- Two of these carry 100 A between them, from the cams of a swinging fuse holder to the fixed hinge of an outdoor cutout.
- Datum: the holder's turning axis and the hinge's mid-plane; x toward the fuse, z up. Sizes are for the contact on the +y side.
- Seat: the flat underside of the hinge's roof at z = 33, from x = −44.5 to −15.5 and from y = 13.5 to 26. Two 3 mm rivets at x = −39.5 and −33.5, y = 19.5.
- Cam: 11 mm radius about x = −7.5, z = 8.5, from y = 12.5 to 20.5. It touches at x = −18.5 and comes from the front and slightly above.
- A steel spring strip behind the contact, on the same rivets, supplies the force: an estimated 55 N.
- Each closing bends the contact back by an estimated 1.8 mm.
- Outdoors, warm in service, greased cam.
- 40,000 a year.

Copper loses its spring when it stays warm, and here a steel strip does the pressing. The contact only has to conduct and bend, so it is a plain angle stamped from hard-rolled copper strip and silvered.

- **Section:** 12 × 1.3 mm. Half the current gives 50 A / 15.6 mm² = 3.2 A/mm² in the free leg. The width nearly fills the 12.5 mm seat, so more copper would have to come from thickness, which makes the leg much stiffer.
- **Upper leg:** it lies flat under the roof and has two 3.2 mm holes. About 5 mm of flat lies ahead of the first hole, where current can pass into the roof.
- **Bend:** 7 mm inside radius, over five thicknesses, so the hard strip does not crack.
- **Hanging leg:** its front face stands at x = −18.5, on the cam. It ends at z = 1, which is 7.5 mm below the line of touch, so the cam never rides on the cut edge.

The model, in FreeCAD:

```python
"""Lower contact. Here y = 0 is the strip's own middle, which lies 19.5 from the hinge's mid-plane."""

import math

import FreeCAD as App
import Part
from FreeCAD import Vector

RIVET_PLAY = 0.2
ROOF_Z = 37
ROOF_T = 4
CAM_R = 11
CAM_OFFSET = 7.5
CONTACT_T = 1.3
CONTACT_W = 12
CONTACT_R = 7
CONTACT_RIVET_D, CONTACT_RIVETS = 3, (-39.5, -33.5)


def contact_path(depth):
    """The line in a strip that lies so deep behind the cam and under the hinge's roof."""
    x, z = -CAM_R - CAM_OFFSET - depth, ROOF_Z - ROOF_T - depth
    return [(-44, z), (x, z), (x, 1)]


def bent_line(path, radius, y):
    """The edges of a path in XZ at that y, with its square corner rounded."""
    start, corner, end = [Vector(x, y, z) for x, z in path]
    centre = corner - Vector(radius, 0, radius)
    a = centre + Vector(0, 0, radius)
    b = centre + Vector(radius, 0, 0)
    middle = centre + Vector(radius, 0, radius) * math.sqrt(0.5)
    return [
        Part.LineSegment(start, a).toShape(),
        Part.Arc(a, middle, b).toShape(),
        Part.LineSegment(b, end).toShape(),
    ]


def strip(thickness, width, radius):
    """A strip bent in XZ, with that inside radius."""
    y = -width / 2
    outer, inner = contact_path(0), contact_path(thickness)
    ends = [
        Part.makeLine(Vector(outer[i][0], y, outer[i][1]), Vector(inner[i][0], y, inner[i][1]))
        for i in (0, -1)
    ]
    outside = bent_line(outer, radius + thickness, y)
    inside = bent_line(inner, radius, y)
    profile = Part.Wire(outside + [ends[1]] + inside[::-1] + [ends[0]])
    return Part.Face(profile).extrude(Vector(0, width, 0))


contact = strip(CONTACT_T, CONTACT_W, CONTACT_R)
for x in CONTACT_RIVETS:
    contact = contact.cut(
        Part.makeCylinder(
            (CONTACT_RIVET_D + RIVET_PLAY) / 2,
            CONTACT_T + 2,
            Vector(x, 0, ROOF_Z - ROOF_T - CONTACT_T - 1),
        )
    )

result = contact
Part.show(result)
```
